A service door on a public robot is locked by a quarter-turn latch fixed to the frame. This part sits on the door and gives the latch's cam something to hold.

- Datum: the latch's axis, level and square to the door's width, and the cam's inner face.
- The cam is 10 wide and 2 thick, and reaches 33 from the axis. Locked, it points straight down; open, it points sideways.
- The door is a 3 mm ABS shell. Its inner face lies about 51 outward of the cam's inner face at 27 below the axis, and 57 at 61 below. It is turned about 24 degrees sideways there.
- The door comes off straight outward.
- Keep clear of a bezel from 23.5 below the axis upward, and of a magnet housing 13 to the inboard side.
- No mark may show outside.
- Pull on the door: 100 N. Indoors. 60 a year.

The keeper must reach from a curved shell to a point 50 mm inside, without a screw through the skin. I print it in PA12: its foot then takes the door's curve exactly, and 60 a year pay for no mould.

The foot is 18 wide and 34 high and is bonded on. From it an arm 8 thick runs inward under the cam, 2 clear of its tip. A hook 6 thick rises behind the cam with 0.5 of play and overlaps it by 8. Its top stays 1.5 below the bezel, and the 18 width leaves 4 to the magnet housing.

The pull acts about 10 above the arm's middle, so it bends the arm as well as stretching it: 100 x 10 / 192 mm³ + 100 / 144 mm² = 6 MPa, and at the hook's root 100 x 6 / 108 mm³ = 6 MPa. Both are small for PA12. A sloping web under the arm spreads the load into the foot.

The model, in CadQuery:

```python
"""Door keeper, placed as in the robot: x runs to the right as seen from outside, y inward and z up from the floor.
The latch's axis lies at x = 68 and z = 431, and the cam's inner face at y = -106."""

import math
import cadquery as cq

WALL = 3  # formed shells
GLUE = 0.1  # bond line
LEDGE_Z, BELL_TOP = 186, 550
BELL = [  # height, half width, rear, front; the first and last rows lie in the trimmed waste
    (160, 230, -218, 324), (LEDGE_Z, 226, -214, 314), (270, 210, -199, 277), (355, 190, -183, 234),
    (435, 174, -170, 199), (495, 165, -163, 179), (BELL_TOP, 160, -159, 165), (576, 158, -158, 160)]
SEAM_Z = 431
NOTCH_X = 68
LATCH = (16, 12)
LATCH_Y = -120
CAM = (33, 10, 2)


def bell_body(wall=0):
    """The robot's bell-shaped skin, from which the door is cut. With wall: the room inside."""
    sections = []
    for k, (z, half, rear, front) in enumerate(BELL):
        low, high = BELL[max(k - 1, 0)], BELL[min(k + 1, len(BELL) - 1)]
        side, back, nose = (wall * math.hypot(1, (high[i] - low[i]) / (high[0] - low[0])) for i in (1, 2, 3))
        section = (
            cq.Workplane("XY", origin=(0, (rear + back + front - nose) / 2, z))
            .ellipse((front - nose - rear - back) / 2, half - side, rotation_angle=90)
        )
        sections.append(section.val())
    return cq.Workplane(obj=cq.Solid.makeLoft(sections))


face, tip, half = LATCH_Y + LATCH[1] + CAM[2] + 0.5, SEAM_Z - CAM[0], 9
keeper = (
    cq.Workplane("YZ", origin=(NOTCH_X, 0, 0))
    .polyline([(-200, tip - 28), (-152, tip - 28), (-135, tip - 10), (face + 6, tip - 10), (face + 6, tip + 8), (face, tip + 8), (face, tip - 2),
               (-146, tip - 2), (-146, tip + 6), (-200, tip + 6)])
    .close()
    .extrude(half, both=True)
    .intersect(bell_body(WALL + GLUE))
)

result = keeper
```
